- A guard that holds three motor leads down on a quadcopter's arm, so that none can lift into the propeller.
- The arm's top is flat and 17 mm wide. The blades turn about 43 mm above it.
- Leads: silicone, 3 mm thick, side by side at 3.1 mm pitch. They are already in place when the guard goes on.
- Along the arm, from the frame's centre: a connector ends at 118.5 mm, and the leads enter a sleeve at 238 mm. They need some free length at each end to spread and bend.
- It carries no flight load, but takes knocks and stones.
- Adhesive film holds it to the arm. It must come off for a motor change.
- 8,000 a year.

The leads are laid first, so the guard is a channel open toward the arm that simply drops over them. Three leads at 3.1 mm pitch are 9.2 mm wide; the channel is 10 mm wide inside and 6.3 mm high, so they lie loose and aren't pinched.

Adhesive film under the channel's two edges keeps it on the arm, and peels off for a motor change; fresh film goes on afterwards. The edges are 1.2 mm wide and 75 mm long, which gives the film 180 mm². At a cautious 0.08 N/mm² it bears 14 N. The guard weighs 2.5 g, and the three leads between connector and sleeve about 7 g; even if it holds all of them down alone, a jolt of 100 times gravity pulls on the film with 9.3 N.

Polycarbonate takes knocks without shattering and insulates if a lead chafes. With one section along its whole length, the part is extruded and sawn, about 600 m a year. An even 1.2 mm wall helps the profile cool straight, and the outer corners have a 2.5 mm radius so that nothing catches on them.

Outside it is 12.4 × 7.5 mm. That leaves over 2 mm of arm on either side and about 35 mm below the blades. A length of 75 mm fits the 119.5 mm between connector and sleeve and leaves the leads room to spread.

The model, in CadQuery:

```python
"""Arm brace. A raised channel along the arm; it shields the three motor leads from the blades.

The origin is on the arm's top, at the guard's inner end, 143 mm from the frame's centre; x points to the motor.
"""

import cadquery as cq

BRACE_L = 75
BRACE_W = 12.4
BRACE_H = 7.5
BRACE_WALL = 1.2
BRACE_R = 2.5


def brace_section():
    """Open toward the arm."""
    x, inside = BRACE_W / 2, BRACE_W / 2 - BRACE_WALL
    top, radius = BRACE_H - BRACE_WALL, BRACE_R - BRACE_WALL
    return (
        cq.Workplane("YZ")
        .moveTo(x, 0)
        .lineTo(x, BRACE_H - BRACE_R)
        .tangentArcPoint((x - BRACE_R, BRACE_H), relative=False)
        .lineTo(-x + BRACE_R, BRACE_H)
        .tangentArcPoint((-x, BRACE_H - BRACE_R), relative=False)
        .lineTo(-x, 0)
        .lineTo(-inside, 0)
        .lineTo(-inside, top - radius)
        .tangentArcPoint((-inside + radius, top), relative=False)
        .lineTo(inside - radius, top)
        .tangentArcPoint((inside, top - radius), relative=False)
        .lineTo(inside, 0)
        .close()
    )


result = brace_section().extrude(BRACE_L)
```
